The user of a tilting table reads its angle, 0 to 90 degrees, at the edge of a fixed iron cheek. We need the scale that goes there.

Take the hinge's axis as datum. The cheek's edge is flat in front, 27.5 mm from the axis, then follows a quarter circle of 27.5 mm radius to a flat top at the same height. The cheek is 12 mm thick. Two M3 screws with 7 mm washers hold the scale, both 5.25 mm in from the cheek's outer face: one on top, 6.5 mm behind the axis, one in front, 10.5 mm below it.

A pointer on the tilting body moves round the hinge. At 0 degrees its tip is 28.8 mm in front of the axis and 4.9 mm below it. Sideways it reaches to 9.2 mm from the cheek's outer face. Readings to 2 degrees or better must survive oil, chips and wiping. 1,000 a year.

Oil and wiping would spoil print, so the marks are engraved, 0.15 mm deep, in stainless 304. A 0.8 mm strip is laser cut and rolled to the cheek's 27.5 mm radius. Its face then lies at 28.3 mm, 0.5 mm behind the pointer's tip at the zero mark.

The strip is 10.5 mm wide, so its inner edge passes about 1.3 mm under the tip. The marks start from that edge. There is one for each degree, half a millimetre apart on the curve: 2.5 mm long, 3.5 at the fives and 4.5 at the tens.

Zero lies below the hinge's level, so the first marks fall on the straight front foot, spaced to follow the tip's arc. The foot runs down 14.5 mm and a flat tail runs back 10 mm. Each has a 3.4 mm hole for its M3 screw.

The model, in build123d:

```python
"""Tilt scale. Its origin is on the hinge's axis, at the cheek's outer face."""

from math import atan2, degrees, hypot, radians, sin, tan
from build123d import *

DRAFT = 1.2
STOCK = 2
HINGE_Y = 34.5
HINGE_Z = 21
CHEEK_OUT = -57.5
CHEEK_R = 27.5
CHEEK_FRONT = HINGE_Y - CHEEK_R
CHEEK_TOP = HINGE_Z + CHEEK_R
TILT = 90
BODY_LOW = 11
BODY_SIDE = 42
SHEET_T, SCALE_W, SCALE_TAIL, SCALE_FOOT = 0.8, 10.5, 10, 14.5
SCALE_X, SCALE_SCREW_Y, SCALE_SCREW_Z = CHEEK_OUT + SCALE_W / 2, 41, 10.5
SCALE_TICK_L, SCALE_TICK_DEEP = [4.5, 2.5, 2.5, 2.5, 2.5, 3.5, 2.5, 2.5, 2.5, 2.5], 0.15
POINTER_Y = -0.5
POINTER_Z = 16
POINTER_L = 6.2
POINTER_TIP = 6.5
PAN_HOLE = 3.4


def lean(z):
    """How far the body's cast walls have drawn in at that height."""
    return (z - BODY_LOW + STOCK) * tan(radians(DRAFT))


SCALE_SEATS = [Plane((SCALE_X, SCALE_SCREW_Y, CHEEK_TOP)), Plane((SCALE_X, CHEEK_FRONT, SCALE_SCREW_Z), x_dir=(1, 0, 0), z_dir=(0, -1, 0))]
POINTER_SEAT = Plane((lean(POINTER_Z) - BODY_SIDE, POINTER_Y, POINTER_Z), x_dir=(0, 1, 0), z_dir=(-1, 0, tan(radians(DRAFT))))


def scale_ticks():
    """Place and length of each degree's tick; the first lies under the pointer."""
    outer = CHEEK_R + SHEET_T
    _, y, z = POINTER_SEAT.from_local_coords((POINTER_L, 0, POINTER_TIP)) - Vector(0, HINGE_Y, HINGE_Z)
    angles = [degrees(atan2(z, -y)) + k for k in range(TILT + 1)]  # of the pointer's tip about the hinge
    return [(Rot(X=-max(a, 0)) * Pos(SCALE_W, -outer, hypot(y, z) * sin(radians(min(a, 0)))), SCALE_TICK_L[k % 10]) for k, a in enumerate(angles)]


outer = CHEEK_R + SHEET_T
with BuildPart() as strip:
    with BuildSketch(Plane.YZ):
        with BuildLine():
            Polyline((0, outer), (SCALE_TAIL, outer), (SCALE_TAIL, CHEEK_R), (0, CHEEK_R))
            CenterArc((0, 0), CHEEK_R, 90, 90)
            Polyline((-CHEEK_R, 0), (-CHEEK_R, -SCALE_FOOT), (-outer, -SCALE_FOOT), (-outer, 0))
            CenterArc((0, 0), outer, 90, 90)
        make_face()
    extrude(amount=SCALE_W, dir=(1, 0, 0))
    with Locations((-CHEEK_OUT, -HINGE_Y, -HINGE_Z)), Locations(*SCALE_SEATS):
        Hole(PAN_HOLE / 2, 2 * SHEET_T)
    add([place * Box(2 * length, 2 * SCALE_TICK_DEEP, SCALE_TICK_DEEP, mode=Mode.PRIVATE) for place, length in scale_ticks()], mode=Mode.SUBTRACT)

result = strip.part
```
